Two steel half-rings retain the oil port inside a hydraulic accumulator, and we need the part that hinges them together, so that they go in folded double through a 35 mm mouth and then open flat, and that keeps the gas bladder out of the gaps between them. Measured from the halves' top face, which runs from 34.8 to 42 mm diameter, they are 7 mm deep with two 1.5 mm gaps; the port's 34.5 mm head sits in the middle and ends 2 mm above that face, while the vessel's floor starts level with it at 42.3 mm diameter and rises outward at 60 degrees to the axis. The bladder presses down with up to 80 bar of gas, in mineral oil at -20 to 80 °C, and we build 4,000 accumulators a year with one of these in each.

The part has to bend double to go in, then lie flat under a bladder, so it is a flat ring of nitrile, which stands mineral oil. It is compression moulded straight onto the two steel halves, which makes the hinge without fasteners.

It is 2 mm thick, so its top lies flush with the port's head and the bladder meets no step there. Folded with the rubber inside, the stack is 7 + 7 + 4 = 18 mm thick, which leaves 30 mm of width in the 35 mm mouth for a half about 23 mm wide. The bond stops 3 mm short of each gap. That frees 7.5 mm of rubber, and a 2 mm strip bent double needs π × 2 = 6.3 mm round its outside.

Over a 1.5 mm gap, 80 bar shears the rubber at 8 × 1.5/(2 × 2) = 3 MPa, which is to be tested.

The 35.2 mm bore clears the head by 0.35 mm all round. The underside follows the 60 degree floor out to 45.8 mm, covering the joint round the halves, and the top outer edge is rounded to 0.5 mm for the bladder.

CAD program (FreeCAD, mm):

```python
"""Cushion ring. Hinges the halves together and keeps the bladder out of their gaps; oil passes its bore, so the oil's pressure evens out,
but over the gaps it bears the push of the bladder's gas"""

import FreeCAD as App
import Part
from FreeCAD import Vector
from math import radians, tan

POCKET_D = 42.3
FLOOR_ANGLE = 60
CUSHION_H, CUSHION_LIP, CUSHION_BORE = 2, 1, 35.2

edge = CUSHION_H - CUSHION_LIP
outer = POCKET_D / 2 + edge * tan(radians(FLOOR_ANGLE))

cushion = Part.makeCone(POCKET_D / 2, outer, edge)
cushion = cushion.fuse(Part.makeCylinder(outer, CUSHION_LIP, Vector(0, 0, edge)))
rim = [e for e in cushion.Edges if abs(e.CenterOfMass.z - CUSHION_H) < 1e-6]
cushion = cushion.makeFillet(CUSHION_LIP / 2, rim)
cushion = cushion.cut(Part.makeCylinder(CUSHION_BORE / 2, CUSHION_H))

result = cushion
Part.show(result)
```
